- The part joins a stacker's mast head to its right column. One per truck, 200 a year.
- Coordinates: x from the truck's middle, y from its front face, z from the floor.
- Column: its outer face is at x 372, over y 300–390, up to z 2,104; the web there is 14 thick.
- Head plate: 25 thick, z 2,062–2,087. Its edge reaches x 372 over y 235–299, in front of the column, and is joined for good.
- Hood: its side sheet lies at x 382, flat from y 226 to 383 and from z 1,820 to 2,104. It needs M5 fixings at y 320 and 370, z 1,846 and 2,080.
- Load: a cylinder pushes the head up with 20 kN at y 312, and a chain pulley pulls it down with 20 kN at y 342.
- The head must come off to lift the carriage out.

The vertical forces cancel and leave a couple: 20 kN × 30 mm = 0.6 kNm, in the plane of this plate. A flat plate takes that best on edge. The gap between column and hood fixes its thickness at 10.

Three M10 countersunk screws go into the column at z 1,860, 1,955 and 2,050. The outer two are 190 apart, so the couple puts about 3.2 kN on each. Their heads have to be flush, because the hood lies right over them.

At the top the plate reaches forward to y 230, to cover the whole edge of the head plate for welding. Lower down only the column needs it, so it narrows to start at y 300. Where the two parts meet it is still 148 high: 0.6 kNm / 36,500 mm³ = 16 MPa. The inner corner has a radius of 40.

It is laser-cut from S355, then countersunk, with four M5 threads for the hood.

CAD program (build123d, mm):

```python
"""Right ear. Here x = 0 is the column's outer face, 372 from the truck's middle; y and z are the truck's."""

from build123d import *

ON_BASE = (Align.CENTER, Align.CENTER, Align.MIN)
CLEAR = {3: 3.4, 4: 4.5, 5: 5.5, 6: 6.6, 8: 9, 10: 11, 12: 13.5, 16: 17.5}
SUNK_HEAD = 2.24  # ISO 10642, times the thread
COLUMN_Y = 345
HEAD_Z = 2062
EAR_T = 10
EAR_Z = (1825, 2100)
HEAD_END_Y = 235
EAR_SCREW_Z = (1860, 1955, 2050)
HOOD_BACK = 383
HOOD_SCREWS = [(y, z) for y in (320, 370) for z in (1846, 2080)]


def facing(point, way, x_dir=None):
    """A place whose z points along way."""
    return Plane(origin=point, z_dir=way, x_dir=x_dir).location


def outline(corners, plane=Plane.XY):
    """A sketch through the corners (u, v) or (u, v, radius)."""
    with BuildSketch(plane) as sketch:
        Polygon(*[c[:2] for c in corners], align=None)
        for u, v, radius in (c for c in corners if len(c) == 3):
            fillet(sketch.vertices().sort_by_distance((u, v, 0))[0], radius)
    return sketch.sketch if sketch.sketch.faces()[0].normal_at().dot(plane.z_dir) > 0 else Sketch([-sketch.sketch.faces()[0]])


def boss(points, way, d, height, mode=Mode.ADD):
    """Round bosses that rise from the points along way."""
    with Locations(*[facing(p, way) for p in points]):
        Cylinder(d / 2, height, align=ON_BASE, mode=mode)


def holes(points, way, d, depth):
    """Holes drilled from the points along way."""
    boss(points, way, d, depth, Mode.SUBTRACT)


def countersunk(points, way, d, depth):
    """Clearance holes for ISO 10642 screws."""
    holes(points, way, CLEAR[d], depth)
    with Locations(*[facing(p, way) for p in points]):
        Cone(SUNK_HEAD * d / 2, d / 2, (SUNK_HEAD - 1) * d / 2, align=ON_BASE, mode=Mode.SUBTRACT)


side = 1

with BuildPart() as ear:
    extrude(outline([(300, EAR_Z[0], 8), (HOOD_BACK, EAR_Z[0], 8), (HOOD_BACK, EAR_Z[1], 4), (HEAD_END_Y - 5, EAR_Z[1], 4), (HEAD_END_Y - 5, HEAD_Z - 20, 10), (300, HEAD_Z - 110, 40)], Plane.YZ), side * EAR_T)
    countersunk([(side * EAR_T, COLUMN_Y, z) for z in EAR_SCREW_Z], (-side, 0, 0), 10, EAR_T)
    holes([(0, y, z) for y, z in HOOD_SCREWS], (side, 0, 0), 5, EAR_T)

result = ear.part
```
